- Job: front cross member of a spraying drone's rectangular frame. It ties the two side beams together and carries the nose equipment.
- Datum: the middle of the beam.
- Side beams: inner faces 324 mm apart, 70 mm high, tops flush with this beam. At each end four M6 screws arrive 20 mm above and below centre, 10 mm fore and aft, and reach 20 mm in.
- Nose bracket on top: M4 screws 9 mm fore and aft, at 20 and 112 mm each side. Two more M4 sit 7.5 mm forward, 75 mm each side.
- Bracket gussets on the front face: M4 at 54.5 mm each side, 28 mm below centre.
- Load: at full thrust each arm bends the beam's end with 330 N m.
- Outdoors, with pesticide and daily washing.
- 3,000 a year.

The end screws run lengthwise, so the section should supply their holes. I extrude 6061-T6 with four 5 mm ports, the tapping size for M6; after sawing, the ends need only a tap, 24 mm deep. No end plates or welds are needed.

The profile is 38 mm wide. Each port sits in a solid corner, and those corners also give the M4 screws their thread. The top holes are tapped 9 mm deep and their drill points stop just short of the ports. Between the corners the side walls thin to 2 mm and the top and bottom to 5 mm.

The section modulus is about 23,400 mm³, so 330 N m gives 14 MPa, and under 20 MPa through the tapped holes. The joint matters more: 330 N m over 40 mm is 8.2 kN, or 4.1 kN per screw, which 20 mm of thread carries. Anodising protects the surface.

The part in CadQuery (millimetres):

```python
"""Front beam."""

import math
import cadquery as cq

BEAM_Z = 537
BEAM_H = 70
BEAM_W = 25
BEAM_WEB, BEAM_FLANGE = 2, 5
FRAME_Y = 187  # outer face of the side beams
BEAM_FOOT = BEAM_Z - BEAM_H / 2
CROSS_X, CROSS_W, CROSS_L = 272, 38, 2 * (FRAME_Y - BEAM_W)
PORT_X, PORT_Z = 10, 20  # screw ports of the cross beams
TRAY_BOLTS = [(-CROSS_X + x, y) for x in (-9, 9) for y in (-112, -20, 20, 112)]
POT_EAR = 50.5
GUSSET_Y = (40, 69)
GUSSET_BOLT = BEAM_FOOT + 7
BOARD_AT = (-330, 75)
SIDES = (-1, 1)
POT_BOLTS = [(BOARD_AT[0] + POT_EAR, s * BOARD_AT[1]) for s in SIDES]
GUSSET_BOLTS = [(s * sum(GUSSET_Y) / 2, GUSSET_BOLT) for s in SIDES]
PORT_D = 5


def tapped_m4(depth):
    """An M4 thread and its core hole, down from the origin; the depth of the core runs to the drill's point."""
    r, core = 3.3 / 2, depth + 2 * 0.7 + 0.3 * 4
    point = r / math.tan(math.radians(59))
    return (
        cq.Workplane("XZ")
        .polyline([(0, 0.5), (2, 0.5), (2, -depth), (r, -depth), (r, point - core), (0, -core)])
        .close()
        .revolve(360, (0, 0, 0), (0, 1, 0))
    )


beam = cq.Workplane("XY").box(CROSS_W, CROSS_L, BEAM_H).edges("|Y").fillet(1.5)

# cross-shaped hollow between the screw ports
upright = (
    cq.Workplane("XY")
    .box(2 * (PORT_X - 5), CROSS_L, BEAM_H - 2 * BEAM_FLANGE)
    .edges("|Y")
    .fillet(1)
)
hollow = (
    cq.Workplane("XY")
    .box(CROSS_W - 2 * BEAM_WEB, CROSS_L, 2 * (PORT_Z - 5))
    .edges("|Y")
    .fillet(1)
    .union(upright)
    .edges("|Y")
    .edges(cq.selectors.BoxSelector((-PORT_X + 4, -1, -PORT_Z + 4), (PORT_X - 4, 1, PORT_Z - 4)))
    .fillet(3)
)
beam = beam.cut(hollow)

# screw ports, tapped M6 at both ends
ports = (
    cq.Workplane("XZ")
    .rarray(2 * PORT_X, 2 * PORT_Z, 2, 2)
    .circle(PORT_D / 2)
    .extrude(CROSS_L / 2, both=True)
)
beam = beam.cut(ports)
for s in SIDES:
    threads = (
        cq.Workplane("XZ", origin=(0, s * CROSS_L / 2, 0))
        .rarray(2 * PORT_X, 2 * PORT_Z, 2, 2)
        .circle(6 / 2)
        .extrude(s * 24)
    )
    beam = beam.cut(threads)

# tray and board bolts in the top
for x, y in TRAY_BOLTS + POT_BOLTS:
    beam = beam.cut(tapped_m4(9).translate((x + CROSS_X, y, BEAM_H / 2)))

# gusset bolts in the front
for y, z in GUSSET_BOLTS:
    beam = beam.cut(
        tapped_m4(10.5)
        .rotate((0, 0, 0), (0, 1, 0), -90)
        .translate((-CROSS_W / 2, y, z - BEAM_Z))
    )

result = beam
```
